A drone's arm swings on this upright pin, which must keep the arm in place even when the deck above is taken off for service. Heights count from the body's underside: floor plate with a 6 mm hole, 0 to 5; the arm's two plastic bushes, 6.02 mm bore, 5.1 to 11.1 and 40.9 to 46.9; a fixed knuckle with a 6.1 mm bore, 26 to 35; and the deck, 47 to 53, with an 8 mm hole that the pin should locate. An M3 screw and washer close the lower end. At full thrust the lower bush may pull sideways with 940 N; the hinge is turned by hand, outdoors, and 400 pins are wanted yearly.

Two jobs meet in one pin: a bearing for the arm and a locator for the deck. The shank is 5.97 mm across and 47.2 mm long, and runs through floor, bushes and knuckle. Its head is 7.97 mm across and 5.8 high. It rests above the upper bush, so the arm cannot lift off, and ends flush with the deck's top. The deck slips over the head and can be removed without disturbing the hinge.

The worst section is beside the floor, where the M3 thread hollows the shank. There 940 N at 3.1 mm gives 2.9 N m on 19.6 mm³, or 149 MPa. Stainless 420, turned, hardened and ground, carries that easily and gives the plastic bushes a smooth, rust-resistant face.

The thread is 9 mm deep. A 2.5 mm hexagon socket in the head holds the pin while the screw below is tightened.

CAD program (build123d, mm):

```python
"""Pivot pin."""

import math
from build123d import *

PITCH = {2: 0.4, 2.5: 0.45, 3: 0.5, 4: 0.7, 5: 0.8, 6: 1}
RUN_OUT = 2
PIVOT_D = 6
PIVOT_PLAY = 0.03
PIVOT_L = 47.2
PIVOT_THREAD = 9
PIVOT_HEAD = (8, 5.8)  # the deck slips over it
PIN_KEY = (2.5, 2.5, 4)  # a hexagon key holds the pin while the screw below is tightened: across flats, depth, and depth of the hole before broaching
CUT = Mode.SUBTRACT
FRONT = Plane.XZ


def discs(d, at=((0, 0),)):
    with BuildSketch() as s:
        with Locations(*at):
            Circle(d / 2)
    return s.sketch


def outline(points, r=0):
    """A polygon. r rounds all corners; a third number in a point rounds that one."""
    if sum(p[0] * q[1] - q[0] * p[1] for p, q in zip(points, [*points[1:], points[0]])) < 0:
        points = points[::-1]
    with BuildSketch() as s:
        Polygon(*[p[:2] for p in points], align=None)
        for p in points:
            if radius := p[2] if len(p) > 2 else r:
                fillet(s.vertices().sort_by_distance((*p[:2], 0))[0], radius)
    return s.sketch


def hexagon(flats):
    with BuildSketch() as s:
        RegularPolygon(flats / 2, 6, major_radius=False)
    return s.sketch


def layer(sketch, z0, z1, mode=Mode.ADD, plane=Plane.XY):
    """Extrudes a sketch between two heights over a plane."""
    extrude((plane.offset(z0) * sketch).faces(), amount=z1 - z0, dir=plane.z_dir, mode=mode)


def drill(d, z0, z1, at=((0, 0),), plane=Plane.XY):
    layer(discs(d, at), z0, z1, CUT, plane)


def tap(d, z, depth, at=((0, 0),), plane=Plane.XY):
    """A blind thread from height z, downward if depth is negative, and the core hole beyond it."""
    drill(d, z, z + depth, at, plane)
    drill(d - PITCH[d], z, z + depth + math.copysign(RUN_OUT, depth), at, plane)


def spun(points, mode=Mode.ADD):
    """Revolves a half section of (radius, z) about z."""
    revolve((FRONT * outline(points)).faces(), Axis.Z, mode=mode)


def pivot_pin_profile():
    r, head, top = (PIVOT_D - PIVOT_PLAY) / 2, (PIVOT_HEAD[0] - PIVOT_PLAY) / 2, PIVOT_L + PIVOT_HEAD[1]
    return [(0, 0), (r - 0.4, 0), (r, 0.4), (r, PIVOT_L), (head, PIVOT_L), (head, top - 0.4), (head - 0.4, top), (0, top)]


def key_socket(z, way):
    """A hexagon socket that goes up (1) or down (-1) from height z."""
    flats, deep, drilled = PIN_KEY
    drill(flats - 0.1, z, z + way * drilled)
    layer(hexagon(flats), z, z + way * deep, CUT)


with BuildPart() as p:
    spun(pivot_pin_profile())
    tap(3, 0, PIVOT_THREAD)
    key_socket(PIVOT_L + PIVOT_HEAD[1], -1)

result = p.part
```
